The cylinder and link pins of a log grapple must neither creep out nor turn in their ears. This part ties a pin's end to the ear beside it.

- The pin is 24.93 mm in diameter and stands 22 mm out of the ear's flat face.
- A 6.6 mm hole crosses the pin 10 mm from that face.
- An M6 × 45 screw passes through this part and the pin. Its lock nut is up to 8 mm high.
- The ear is weldable wear plate with a 25 mm bore.
- The pin's main load goes into the ears, not into this part.
- Owners must be able to undo the lock with two spanners, after years of mud and rain. The pin is then driven out with a drift or, for the link pin, drawn out by a thread in its end.
- 1,500 a year.

A ring welded to the ear holds the pin through one cross screw, so removing the screw frees it. S355 tube welds readily to the ear and is strong enough, since the ring only stops creep and rotation.

The ring is 20 mm long. That puts the pin's cross hole in its middle and leaves 2 mm of pin showing. The screw sets the outside diameter: 45 mm less the 8 mm nut leaves 37 mm to clamp. At 35 mm across, at least 2 mm of thread stands out of the nut and the wall is 5 mm.

It is turned, with 0.5 mm chamfers at both ends, and cross-drilled 6.6 mm. The 25 mm bore is reamed together with the ear after welding, so that weld distortion does not pinch the pin.

The part in CadQuery (millimetres):

```python
"""Pin collar, centred on its cross hole: the ear's face lies 10 mm from the origin, at either end."""

import cadquery as cq

EDGE = 0.5  # broken edge
PIN_BORE = 25
COLLAR_D = 35
COLLAR_L = 20
LOCK_HOLE = 6.6

collar = (
    cq.Workplane("XY")
    .circle(COLLAR_D / 2)
    .circle(PIN_BORE / 2)
    .extrude(COLLAR_L / 2, both=True)
    .faces("|Z")
    .edges()
    .chamfer(EDGE)
)
lock_hole = cq.Workplane("YZ").circle(LOCK_HOLE / 2).extrude(COLLAR_D, both=True)

result = collar.cut(lock_hole)
```
